- Emergency stop of a robotic mower: red, found at a glance, and worked by any blow from above.
- Datum: middle of the pivot axis; y rearward, z up. Sealed deck at z = -6.
- Pivots: 3 mm pins out to x = ±47, from deck lugs at x = ±39 to ±43.5. A console lid covers everything ahead of y = 26. Its rear wall has slots at x = ±45.5, 5.4 mm wide at the deck and 4.1 mm at their top, z = 6.
- Visible area: y = 27 to 74, half width 52 mm; room to z = 25.
- Travel: 4 degrees, with a stop at each end.
- Two springs, 9 mm across, at (±28, 58): 14 mm long at rest, pushing up with 4.3 N each, 6.8 N when pressed.
- Magnet 10 x 3 mm at (0, 60), face at z = -1 at rest, read through the deck.
- Full sun and rain for years.
- 30,000 a year.

Every place a hand can hit lies behind the pivot, so every blow turns the button down. To use that, two arms 2.8 mm thick reach forward from the button through the lid's slots to the pins.

ASA keeps its red in the sun and needs no paint. The body is a 2.2 mm shell with a raised ridge along its front, easy to find by touch. Pressing there takes 2 × 4.3 × 58 / 38.5 = 13 N to start and about 20 N at the end, firm enough not to trip on a twig.

The arms run on 20 mm past the pivot, and their tails rest on the deck: that is the upper stop. The underside slopes by the same 4 degrees as the travel, so the pressed button lands flat on the deck and a kick goes into its whole edge, not into the pins.

Bosses inside centre the springs. A third holds the glued magnet, which comes about 4 mm nearer the deck when pressed.

The model, in CadQuery:

```python
"""Stop button, in the mower's coordinates: the middle of the pivot axis lies at y = -36, z = 228."""

import math
import cadquery as cq

DRAFT = 1
SLOPE = math.tan(math.radians(DRAFT))
LEAD = 0.5  # lead-in of seats, bores and pins
COVE = 0.5
ROOT = 0.25
CONSOLE_Z = 222
STOP_PLAN = [(52, -9, 2), (51, 38, 10)]
STOP_SIDE = [(-12, 240.5, 0), (-4, 241.5, 0.8), (-1, 247, 1.5), (6, 247, 1.5), (8, 244, 0.8), (30, 242, 3), (41, 231, 0)]
STOP_PIVOT, STOP_TRAVEL, STOP_LUGS, STOP_SPRINGS, STOP_MAGNET = (-36, 228), 4, (39, 43.5), [(28, 22), (-28, 22)], (0, 24)  # the pivot lies well ahead of all that a hand can hit
STOP_ARM_X, STOP_ARM_T, STOP_ARM_Z, STOP_TAIL_Y, STOP_MAGNET_Z = 45.5, 2.8, 233, -56, 227  # two arms reach forward under the console lid; their tails rest on the deck
STOP_WALL = 2.2
STOP_PIN = 3
STOP_MAGNET_D = 10
PIN_PLAY = 0.25
SPRING_D = 9
SPRING_L = 14


def inset(points, by):
    """The same points moved to the left of their line."""
    ways = [(cq.Vector(*b) - cq.Vector(*a)).normalized() for a, b in zip(points, points[1:])]
    out = []
    for p, a, b in zip(points, ways[:1] + ways, ways + ways[-1:]):
        mitre = (a + b) * (1 / (1 + a.dot(b)))
        out.append((p[0] - mitre.y * by, p[1] + mitre.x * by))
    return out


def both_sides(half):
    """Half an outline (x > 0), then its mirror image on the way back."""
    return [*half, *((-p[0], *p[1:]) for p in half[::-1])]


def post(x, y, root, tip, d):
    """A round boss or core from the level root to the level tip, d across at its tip, with draft."""
    wide = d / 2 + SLOPE * abs(tip - root)
    (z0, r0), (z1, r1) = sorted([(root, wide), (tip, d / 2)])
    return cq.Solid.makeCone(r0, r1, z1 - z0, cq.Vector(x, y, z0))


def rib(a, b, root, tips, t=1.8, draft=0.6):
    """A rib from a to b, t thick at its tip; tips: the level of its tip at each end."""
    a, b = cq.Vector(*a), cq.Vector(*b)
    across, lean = (b - a).normalized().cross(cq.Vector(0, 0, 1)), draft * SLOPE
    wide = t / 2 + lean * max(abs(z - root) for z in tips)
    ends = []
    for p, q, z in ((a, b, tips[0]), (b, a, tips[1])):
        back = lean * abs(z - root)
        foot = p + cq.Vector(0, 0, root)
        top = p + (q - p).normalized() * back + cq.Vector(0, 0, z)
        corners = [foot + across * wide, top + across * (wide - back), top - across * (wide - back), foot - across * wide]
        ends.append(cq.Wire.makePolygon(corners, close=True))
    return cq.Solid.makeLoft(ends, True)


def rounded(plane, corners):
    """A closed outline with corners (x, y, radius), drawn on a workplane."""
    line = plane
    for i, (x, y, r) in enumerate(corners):
        p = cq.Vector(x, y)
        a = (cq.Vector(*corners[i - 1][:2]) - p).normalized()
        b = (cq.Vector(*corners[(i + 1) % len(corners)][:2]) - p).normalized()
        half = a.getAngle(b) / 2
        start, end = p + a * (r / math.tan(half)), p + b * (r / math.tan(half))
        line = line.lineTo(start.x, start.y) if i else line.moveTo(start.x, start.y)
        if r:
            middle = p + (a + b).normalized() * (r / math.sin(half) - r)
            line = line.threePointArc((middle.x, middle.y), (end.x, end.y))
    return line.close()


def side_cut(corners, width=200):
    """A side outline with corners (y, z, radius), drawn right across."""
    return rounded(cq.Workplane("YZ"), corners).extrude(width / 2, both=True)


def grown(corners, by):
    """A closed convex outline with corners (x, y, radius), anticlockwise, moved outward."""
    points = [c[:2] for c in corners]
    moved = inset([points[-1], *points, points[0]], -by)[1:-1]
    return [(*p, c[2] + by) for p, c in zip(moved, corners)]


def drafted(corners, root, tip, by=0.0, angle=DRAFT):
    """The outline drawn from the level root to the level tip, toward which it narrows."""
    less = abs(tip - root) * math.tan(math.radians(angle))
    wires = [rounded(cq.Workplane("XY", origin=(0, 0, z)), grown(corners, g)).val() for z, g in ((root, by), (tip, by - less))]
    return cq.Solid.makeLoft(wires, True)


def creases(body, where, least=45):
    """The edges along which the body's skin turns by more than least degrees; where picks them by their middle."""
    faces = [(face, face.Edges()) for face in body.faces().vals()]

    def sharp(edge):
        middle = edge.positionAt(0.5)
        if not where(middle):
            return False
        pair = [face.normalAt(middle) for face, edges in faces if any(edge.isSame(e) for e in edges)]
        return len(pair) == 2 and math.degrees(pair[0].getAngle(pair[1])) > least

    return body.edges().filter(sharp)


def lead_in(mouth, way, d):
    """The chamfer at the mouth of a round hole that runs on from the point mouth in the direction way."""
    return cq.Solid.makeCone(d / 2 + LEAD, d / 2 - 0.1, LEAD + 0.1, cq.Vector(*mouth), cq.Vector(*way))


def magnet_seat(x, y, mouth, d=6):
    """A glued disc magnet, 3 thick, lies flush in this."""
    seat = cq.Solid.makeCylinder((d + 0.1) / 2, 3, cq.Vector(x, y, mouth))
    return cq.Workplane(obj=seat).union(lead_in((x, y, mouth), (0, 0, 1), d + 0.1))


def pin_hole(y, z, inner, outer, d):
    """A hole along x for a pin that comes from the outer side."""
    way = (math.copysign(1, inner - outer), 0, 0)
    hole = cq.Solid.makeCylinder(d / 2, abs(inner - outer), cq.Vector(outer, y, z), cq.Vector(*way))
    return cq.Workplane(obj=hole).union(lead_in((outer, y, z), way, d))


def stop_body(depth):
    top = inset([c[:2] for c in STOP_SIDE], -depth)
    plan = [(x, y, max(r, STOP_PLAN[0][2] + depth)) for x, y, r in STOP_PLAN]
    body = cq.Workplane(obj=drafted(both_sides(plan), CONSOLE_Z - 1 - depth, 250, -depth, 2))
    body = body.cut(side_cut([*((*p, c[2]) for p, c in zip(top, STOP_SIDE)), (50, 260, 0), (-20, 260, 0)]))
    for side in (1, -1):  # bevelled shoulders
        shoulder = [(side * (x - 1.1 * depth), z) for x, z in ((54, 233), (70, 233), (70, 252), (42, 252))]
        body = body.cut(cq.Workplane("XZ").polyline(shoulder).close().extrude(60, both=True))
    if depth == STOP_WALL:
        body = creases(body, lambda p: p.z > CONSOLE_Z, 20).fillet(COVE * depth)
    return body


def under_stop():
    rise = (50 - STOP_PIVOT[0]) * math.tan(math.radians(STOP_TRAVEL))
    return side_cut([(-80, CONSOLE_Z, 0), (STOP_PIVOT[0], CONSOLE_Z, 0), (50, CONSOLE_Z + rise, 0), (50, 200, 0), (-80, 200, 0)])


def arm_hole(side):
    return pin_hole(*STOP_PIVOT, side * STOP_LUGS[1], side * (STOP_ARM_X + STOP_ARM_T / 2 + 0.1), STOP_PIN + PIN_PLAY)


top = CONSOLE_Z + SPRING_L
button = stop_body(0)
for side in (1, -1):
    button = button.union(rib((side * STOP_ARM_X, STOP_TAIL_Y), (side * STOP_ARM_X, STOP_PLAN[0][1] + 1.5), CONSOLE_Z - 1, (STOP_ARM_Z - 1.5, STOP_ARM_Z), STOP_ARM_T))
button = button.cut(stop_body(STOP_WALL)).cut(under_stop())
for x, y in STOP_SPRINGS:
    button = (
        button.union(post(x, y, 241.5, top, SPRING_D + 0.6))
        .union(post(x, y, top, top - 3, SPRING_D - 2.2))
        .cut(post(x, y, top - 3, 240, 4))
    )
button = (
    button.union(cq.Workplane(obj=post(*STOP_MAGNET, 245, STOP_MAGNET_Z, STOP_MAGNET_D + 3)).intersect(stop_body(STOP_WALL / 2)))
    .cut(magnet_seat(*STOP_MAGNET, STOP_MAGNET_Z, STOP_MAGNET_D))
    .cut(post(*STOP_MAGNET, STOP_MAGNET_Z + 3, 240, STOP_MAGNET_D - 1.2))
)
button = creases(
    button,
    lambda p: top + 1 < p.z < STOP_SIDE[1][1] and any(math.dist((p.x, p.y), spot) < 7 for spot in (*STOP_SPRINGS, STOP_MAGNET)),
).fillet(ROOT * STOP_WALL)
button = button.cut(arm_hole(1)).cut(arm_hole(-1))

result = button
```
